Fixed part of a small motor, 50 a year. Heights from its mounting face, radii from the axis.

- Plate below: 1.5 mm thick, centre hole 10 for the shaft's turning end with its shim and clip, which reach 2.3 below the mounting face; four M3 × 6 screws from beneath every 90° from 0° on a 32 mm circle.
- Two 5 × 10 × 4 bearings, undersides at 2.5 and 29.
- Coil core, 30 long, slid on from above, underside at 12.5: bore 24, eight inward keys, 2.5 wide at radius 9.9, first at 22.5°.
- Turning hub, 16 across, inside the core: full width down to 37.5, tapering to 34.
- Turning bell, 53 across, edge at 13.
- Three 1.6 leads, 3.5 apart, leaving at 115°, height 7.5; their 2.3 × 7 sleeves start at 18.5 out. A clamp 22 wide covers them, with 2.2 mm tapping screws 21.1 out, 8 either side.

Loads: 10 N sideways at 66.7, 0.05 N m, 20 N per lead. Air-cooled coils reach 67 °C.

The side pull loads the upper bearing with 10 × 62.2 / 26.5 = 23 N, so both bearings sit in one stiff post, with 4.7 mm of wall round the upper seat. Above it a funnel opens to 17.6 mm for the hub, which leaves 0.9 mm of wall between the splines.

PETG stands the 67 °C; PLA softens from 55 °C. At 50 a year it is printed, mounting face down. Both seats are then bored to 10.05 mm in one set-up, for bonding, the far one with a back-boring bar through the 8.6 mm bore. The program draws them finished; for the print they are made 9.65 mm, which leaves 0.2 mm a side to bore.

Eight splines, 4.8 mm wide, fit between the core's keys, and a lug on each stops the core at 12.5 mm. Nuts lie in hexagon pockets over 2 mm of plastic: 1.5 + 2 + 2.4 = 5.9 mm, which the 6 mm screws fill. The floor is open between bosses and spokes for air, so the plate must be open there too, between radii 12.3 and 20.5 mm; a closed one leaves only the gap under the bell. The rim ends at 11.5 mm, 1.5 mm under the bell. At 115° it has a notch and a saddle, whose beds narrow from 2.5 to 1.6 mm to stop the sleeves.

CAD program (build123d, mm):

```python
"""Base."""

import math
from build123d import *

UP = (Align.CENTER, Align.CENTER, Align.MIN)
DOWN = (Align.CENTER, Align.CENTER, Align.MAX)
FROM_AXIS = (Align.MIN, Align.CENTER)
LEAD_IN = 0.4
BEARING_D = 10
BEARING_W = 4
SHIM_T = 0.5
SPRING_H = 2
BASE_D, RIM_BORE, RIM_H, RIM_EDGE = 55, 50, 11.5, 0.6  # the rim stands 1 proud of the bell
BASE_BEVEL = 6  # under the rim
FLOOR_H, WINDOW_D, FLOOR_ROUND = 4.5, 41, 0.7
COVE_W, COVE_H = 1, 1.5
FOOT_D, FOOT_H, FOOT_ROUND = 24.5, 6, 1
POST_D, POST_H = 19.4, 43.5  # the wall round the mouth is two beads thick
SPLINES, SPLINE_D, SPLINE_W = 8, 23.6, 4.8
SPLINE_EDGE = 0.3  # lead-in for the stator
LUG_D, LUG_H, STATOR_SEAT = 25, 1, 12.5
MOUTH_D, THROAT_H, POST_BORE = 17.6, 33, 8.6
SEAT_D = BEARING_D + 0.05  # the bearings are bonded, as plastic creeps out of a press fit
LOWER_SEAT_H = SPRING_H + SHIM_T + BEARING_W  # the wave spring lies under the bearing
SEAT_LEDGE = 0.3  # the lower bearing's shoulder prints unsupported
BOLTS, BOLT_CIRCLE, BOLT_HOLE = 4, 32, 3.4  # mounting face: 4 x M3 on PCD 32, for a flat plate with a centre hole of 10
BOSS_D, BOSS_BLEND = 11, 0.5
NUT_POCKET_AF, NUT_SEAT = 5.8, 2  # takes ISO 4032 M3
SPOKE_W, SPOKE_H, SPOKE_ROUND = 2.4, 3, 0.7
OUTLET_ANGLE, OUTLET_W, LEAD_H, LEAD_PITCH = 115, 11, 7.5, 3.5
SADDLE_R, SADDLE_W, GROOVE_PLAY = 20.2, 22, 0.1
CLAMP_SCREW_X = 21.1
CLAMP_SCREW_SPAN = 16
CLAMP_PILOT = 1.85
PHASES = 3
SLEEVE_D, SLEEVE_L, SPLICE_X = 2.3, 7, 18.5
LEAD_D = 1.6


def corners_at(sketch, *radii):
    """The corners of a sketch that lie on these circles."""
    return sketch.vertices().filter_by(lambda v: any(abs(math.hypot(v.X, v.Y) - r) < 1e-4 for r in radii))


def lead_grooves(squeeze):
    """A bed for each splice, and beyond it a groove for the lead alone: a pull draws the splice against the step."""
    step = SPLICE_X + SLEEVE_L + GROOVE_PLAY
    with BuildPart() as grooves:
        with BuildSketch(Plane.YZ.offset(SPLICE_X)):
            with GridLocations(LEAD_PITCH, 0, PHASES, 1):
                Circle(SLEEVE_D / 2 + GROOVE_PLAY)
        extrude(amount=step - SPLICE_X)
        with BuildSketch(Plane.YZ.offset(step)):
            with Locations((0, -squeeze)), GridLocations(LEAD_PITCH, 0, PHASES, 1):
                Circle(LEAD_D / 2)
        extrude(amount=BASE_D / 2 + 1 - step)
    return grooves.part


OUTLET = Location((0, 0, LEAD_H), (0, 0, OUTLET_ANGLE))
CLAMP_SCREWS = [Pos(CLAMP_SCREW_X, side * CLAMP_SCREW_SPAN / 2) for side in (-1, 1)]

rim, post, seat = BASE_D / 2, POST_D / 2, SEAT_D / 2
with BuildPart() as base:
    # Floor ring with four nut bosses
    with BuildSketch() as floor:
        Circle(RIM_BORE / 2)
        Circle(WINDOW_D / 2, mode=Mode.SUBTRACT)
        with PolarLocations(BOLT_CIRCLE / 2, BOLTS):
            Circle(BOSS_D / 2)
        fillet(corners_at(floor, WINDOW_D / 2), BOSS_BLEND)
    extrude(amount=FLOOR_H)
    fillet(base.faces().sort_by(Axis.Z)[-1].inner_wires()[0].edges(), FLOOR_ROUND)
    # Saddle for the splices
    with BuildSketch():
        Circle(RIM_BORE / 2 + COVE_W)
        Circle(SADDLE_R, mode=Mode.SUBTRACT)
        Rectangle(BASE_D, SADDLE_W, rotation=OUTLET_ANGLE, align=FROM_AXIS, mode=Mode.INTERSECT)
    extrude(amount=LEAD_H)
    # Rim, bevelled underneath
    with BuildSketch(Plane.XZ):
        Polygon((RIM_BORE / 2 - COVE_W, 0), (rim, 0), (rim, RIM_H - RIM_EDGE), (rim - RIM_EDGE, RIM_H),
                (RIM_BORE / 2 + RIM_EDGE, RIM_H), (RIM_BORE / 2, RIM_H - RIM_EDGE),
                (RIM_BORE / 2, FLOOR_H + COVE_H), (RIM_BORE / 2 - COVE_W, FLOOR_H), align=None)
    revolve(axis=Axis.Z)
    chamfer(base.faces().sort_by(Axis.Z)[0].outer_wire().edges(), BASE_BEVEL)
    # Notch in the rim that the leads drop into, their grooves, and the holes for the clamp's screws
    with BuildPart(mode=Mode.PRIVATE) as outlet:
        with BuildSketch(Plane.YZ.offset(SADDLE_R)):
            flank = [(OUTLET_W / 2, 0), (OUTLET_W / 2, RIM_H - LEAD_H - RIM_EDGE), (OUTLET_W / 2 + RIM_EDGE, RIM_H - LEAD_H)]
            Polygon(*flank, *[(-y, z) for y, z in reversed(flank)], align=None)
        extrude(amount=rim + 1 - SADDLE_R)
        add(lead_grooves(0))
    with Locations(OUTLET):
        add(outlet.part, mode=Mode.SUBTRACT)
        with Locations(*CLAMP_SCREWS):
            Cylinder(CLAMP_PILOT / 2, LEAD_H, align=DOWN, mode=Mode.SUBTRACT)
    # Foot of the post, and spokes between the bosses
    with BuildSketch(Plane.XZ) as foot:
        Rectangle(FOOT_D / 2, FOOT_H, align=Align.MIN)
        fillet(foot.vertices().group_by(Axis.X)[-1].sort_by(Axis.Y)[-1], FOOT_ROUND)
    revolve(axis=Axis.Z)
    with BuildPart(mode=Mode.PRIVATE) as spoke:
        Box((WINDOW_D - FOOT_D) / 2 + 1, SPOKE_W, SPOKE_H, align=UP)
        fillet(spoke.edges().filter_by(Axis.X).group_by(Axis.Z)[-1], SPOKE_ROUND)
    with PolarLocations((WINDOW_D + FOOT_D) / 4, BOLTS, 180 / BOLTS):
        add(spoke.part)
    # Post, with a stop lug for the stator on each spline
    Cylinder(post, POST_H, align=UP)
    with BuildPart(mode=Mode.PRIVATE) as splines:
        with BuildSketch(Plane.XZ):
            Polygon((0, 0), (SPLINE_D / 2, 0), (SPLINE_D / 2, STATOR_SEAT - 2 * LUG_H), (LUG_D / 2, STATOR_SEAT - LUG_H),
                    (LUG_D / 2, STATOR_SEAT), (SPLINE_D / 2, STATOR_SEAT), (SPLINE_D / 2, POST_H - SPLINE_EDGE),
                    (SPLINE_D / 2 - SPLINE_EDGE, POST_H), (0, POST_H), align=None)
        revolve(axis=Axis.Z)
        with BuildSketch():
            with PolarLocations(LUG_D / 2, SPLINES):
                Rectangle(LUG_D / 2, SPLINE_W)
        extrude(amount=POST_H, mode=Mode.INTERSECT)
    add(splines.part)
    # Both bearing seats, the bore between them, and the funnel
    with BuildSketch(Plane.XZ):
        Polygon((0, 0), (seat + LEAD_IN, 0), (seat, LEAD_IN), (seat, LOWER_SEAT_H), (seat - SEAT_LEDGE, LOWER_SEAT_H),
                (POST_BORE / 2, LOWER_SEAT_H + LEAD_IN), (POST_BORE / 2, THROAT_H - BEARING_W), (seat, THROAT_H - BEARING_W), (seat, THROAT_H),
                (MOUTH_D / 2, THROAT_H + MOUTH_D / 2 - seat), (MOUTH_D / 2, POST_H), (0, POST_H), align=None)
    revolve(axis=Axis.Z, mode=Mode.SUBTRACT)
    # Nut pockets and screw holes
    with BuildSketch(Plane.XY.offset(NUT_SEAT)):
        with PolarLocations(BOLT_CIRCLE / 2, BOLTS):
            RegularPolygon(NUT_POCKET_AF / 2, 6, major_radius=False, rotation=30)
    extrude(amount=FLOOR_H, mode=Mode.SUBTRACT)
    with PolarLocations(BOLT_CIRCLE / 2, BOLTS):
        Cylinder(BOLT_HOLE / 2, NUT_SEAT, align=UP, mode=Mode.SUBTRACT)

result = base.part
```
